- Function: joins the two halves of a track wheel into one hub that turns.
- Datum: the wheel's middle plane.
- Each half has an aluminium cup, 25 mm outside, with a 19 mm bore 7.8 mm deep that starts 4 mm from the middle. Beyond that bore lies the bearing's seat, which must stay free.
- Each half's plastic disc must be stopped from moving inward, at 4 mm from the middle, over a ring from 25 to 27 mm across.
- Guide horns on the track pass between the halves and reach to 15 mm from the axis.
- A spacer 13.5 mm across and 24 mm long stands still inside, and needs centring while the axle is pushed in.
- The horns push the halves apart with up to 100 N in turns.
- 2,700 a year, for outdoor use.

Two press seats and a collar do the whole job, so this is a short turned ring in 6061-T6, the same metal as the cups, which keeps the fits steady with temperature.

The seats are 19.05 mm across for 19 mm bores. I estimate that each holds over 1 kN along the axis, against the 100 N that the horns push with. The sleeve is 23 mm long, so each end stops 0.3 mm short of the bearing's seat.

The collar is 8 mm wide and 27 mm across. It sets the gap between the halves, stops both discs, and passes 1.5 mm under the tips of the horns. A bigger collar would soon meet them.

The 14 mm bore leaves 0.25 mm round the spacer. That keeps it nearly central for the axle, without touching once the wheel runs. Chamfers of 0.5 mm lead the seats into the cups.

The model, in CadQuery:

```python
"""Hub sleeve. Joins a wheel's two cups, which the bearings also shut in; its middle on z = 0."""

import cadquery as cq

LEAD_IN = 0.5
HORN_WAY = 8  # between the wheel's two halves
CUP_FLANGE_D = 27
HUB_SLEEVE, SLEEVE_GRIP = (14, 19, 23), 0.05  # bore, outside, length; its bore centres the spacer for the axle

SLEEVE_R = (HUB_SLEEVE[1] + SLEEVE_GRIP) / 2
SLEEVE_SEAT = [(SLEEVE_R - LEAD_IN, HUB_SLEEVE[2] / 2), (SLEEVE_R, HUB_SLEEVE[2] / 2 - LEAD_IN), (SLEEVE_R, HORN_WAY / 2), (CUP_FLANGE_D / 2, HORN_WAY / 2)]


def turned(corners):
    """A round piece about Z, from its half section's (radius, height) corners."""
    return cq.Workplane("XZ").polyline(corners).close().revolve(360, (0, 0), (0, 1))


half = [(HUB_SLEEVE[0] / 2, HUB_SLEEVE[2] / 2), *SLEEVE_SEAT]

result = turned([*half, *[(r, -z) for r, z in half[::-1]]])
```
